We need 500 a year of the body tube for an electric push-rod cylinder; it guides the piston and carries 4,058 N of peak thrust between a front flange and a rear block, whose faces are 285 mm apart. From the rear face, with the axis as centre: the rear end piece is 61 mm square, and both have 50.45 mm spigots (4.5 mm long at the rear, 12 at the front), four M6 screws on a 47 mm square reaching 12.5 mm in, and a 3 mm dowel at x 24, y 17 standing 4 mm out. The piston runs on 49.92 mm rings. An 8 mm wide guide key, its back 27.5 mm from the axis toward -x, is held by six M5 x 8 countersunk screws at 41.5 mm and every 40.5 mm beyond; an M10 x 1 grease plug sits at 81 mm toward -y, and magnetic switches for 5 mm T-slots must fit along the sides.

The bore, key seat, slots and screw cores run the full length, so the tube is sawn from a drawn 6063-T6 extrusion, which is also non-magnetic for the switches. The bore is drawn at 49.8 mm and honed to 50, leaving the rings 0.08 mm.

The die forms the 8.3 mm key seat, eight slots with 5.2 mm mouths, and four 5 mm cores, tapped M6 for 16 mm at each end. About 2 mm of wall remains between slots and bore. The seat leaves 3 mm of outer wall, enough for the 2.5 mm deep heads of the key screws.

Each end is bored 50.5 mm for 12.5 mm to take the spigots, and a 60-degree cone leads the rings from there into the bore. Strength is no concern: 4,058 N over roughly 1,300 mm² is 3 MPa. Clear anodising protects the surface.

CAD program (FreeCAD, mm):

```python
"""Short barrel."""

import math

import FreeCAD as App
import Part
from FreeCAD import Vector

EDGE = 0.4  # broken edges
FRAME = 61
M5_CLEAR = 5.5  # clearance hole
M6_D, M6_CORE = 6, 5  # thread, tap drill
M10_FINE_D = 10 - 1  # tap drill
M10_FINE_D = 10
DOWEL_DEPTH = 5
DOWEL_SLIP_D = 3.02
DOWEL_DRILL_D, DOWEL_DRILL_DEPTH = 2.8, 6
BORE = 50
BARREL_R = 7
REGISTER_D, REGISTER_DEPTH, REGISTER_CONE = 50.5, 12.5, 60  # a cone leads the wear rings from the register into the bore
TIE_SQUARE = 47
TIE_THREAD = 16
SLOT_AT, SLOT_MOUTH, SLOT_WIDTH, SLOT_DEPTH, SLOT_LIP = 11.2, 5.2, 6.4, 4.4, 1.2  # for 5 mm T-slot switches
FLUTE_AT, FLUTE_WIDTH, FLUTE_DEPTH = 18.8, 4.6, 1.8
PROFILE_R = 0.4
KEY_BACK = 27.5
KEY_SEAT_WIDTH = 8.3
KEY_SCREW_HEAD = 10
FIRST_KEY_SCREW = 41  # behind the flange
BARREL_DOWEL_AT = (24, 17)
BARREL = 285
KEY_SCREWS, KEY_PITCH = 6, 40.5
GREASE_Z = 81

Z = Vector(0, 0, 1)


def grid(x, y):
    return [(i * x / 2, j * y / 2) for i, j in ((1, 1), (-1, 1), (-1, -1), (1, -1))]


TIES = grid(TIE_SQUARE, TIE_SQUARE)


def key_screw_zs():
    return [BARREL - FIRST_KEY_SCREW - k * KEY_PITCH for k in range(KEY_SCREWS)]


def upright(shape):
    """Edges that run the whole length of the barrel."""
    return [e for e in shape.Edges if len(e.Vertexes) == 2 and abs(e.Length - BARREL) < 1e-4]


def bar(x, y, width, height):
    """Full-length bar centred on x, y."""
    return Part.makeBox(width, height, BARREL, Vector(x - width / 2, y - height / 2, 0))


def blind(d, depth, at=(0, 0)):
    return Part.makeCylinder(d / 2, depth, Vector(at[0], at[1], 0))


def countersunk(radius, head_radius, depth):
    """Hole along +z with a 90 degree countersink at z = 0."""
    sink = head_radius - radius
    return Part.makeCone(head_radius, radius, sink).fuse(
        Part.makeCylinder(radius, depth - sink, Vector(0, 0, sink))
    )


def barrel_profile():
    face = FRAME / 2
    flute_r = (FLUTE_WIDTH**2 / 4 + FLUTE_DEPTH**2) / (2 * FLUTE_DEPTH)
    body = bar(0, 0, FRAME, FRAME)
    body = body.makeFillet(BARREL_R, upright(body))

    grooves = []
    for side in (-1, 1):
        pocket = bar(face - (SLOT_DEPTH + SLOT_LIP) / 2, side * SLOT_AT, SLOT_DEPTH - SLOT_LIP, SLOT_WIDTH)
        pocket = pocket.makeFillet(PROFILE_R, upright(pocket))
        mouth = bar(face, side * SLOT_AT, SLOT_DEPTH, SLOT_MOUTH)
        grooves.append(pocket.fuse(mouth))
        grooves.append(Part.makeCylinder(flute_r, BARREL, Vector(face - FLUTE_DEPTH + flute_r, side * FLUTE_AT, 0)))
    for angle in (0, 90, 180, 270):
        for groove in grooves:
            body = body.cut(groove.rotated(Vector(0, 0, 0), Z, angle))

    lips = []
    for e in upright(body):
        x, y = abs(e.CenterOfMass.x), abs(e.CenterOfMass.y)
        if abs(max(x, y) - face) < 1e-4 and min(x, y) < face - BARREL_R - 1:
            lips.append(e)
    body = body.makeFillet(PROFILE_R, lips)

    body = body.cut(blind(BORE, BARREL))
    body = body.cut(bar(-KEY_BACK / 2, 0, KEY_BACK, KEY_SEAT_WIDTH))
    for at in TIES:
        body = body.cut(blind(M6_CORE, BARREL, at))
    return body


part = barrel_profile()

# Both ends are alike
register = countersunk(REGISTER_D / 2, REGISTER_D / 2 + EDGE, REGISTER_DEPTH)
lead = Part.makeCone(
    REGISTER_D / 2,
    BORE / 2 - 1,
    ((REGISTER_D - BORE) / 2 + 1) / math.tan(math.radians(REGISTER_CONE / 2)),
    Vector(0, 0, REGISTER_DEPTH),
)
end_cuts = [register.fuse(lead)]
end_cuts += [blind(M6_D, TIE_THREAD, at) for at in TIES]
end_cuts.append(
    blind(DOWEL_SLIP_D, DOWEL_DEPTH, BARREL_DOWEL_AT).fuse(blind(DOWEL_DRILL_D, DOWEL_DRILL_DEPTH, BARREL_DOWEL_AT))
)
for tool in end_cuts:
    part = part.cut(tool)
    part = part.cut(tool.mirror(Vector(0, 0, BARREL / 2), Z))

# Key screws, from the -x side
for z in key_screw_zs():
    screw = countersunk(M5_CLEAR / 2, KEY_SCREW_HEAD / 2, FRAME / 2 - KEY_BACK + 1)
    screw.Placement = App.Placement(Vector(-FRAME / 2, 0, z), App.Rotation(Vector(0, 1, 0), 90))
    part = part.cut(screw)

# Grease port, from the -y side
part = part.cut(Part.makeCylinder(M10_FINE_D / 2, FRAME / 4, Vector(0, -FRAME / 2, GREASE_Z), Vector(0, 1, 0)))

result = part.removeSplitter()
Part.show(result)
```
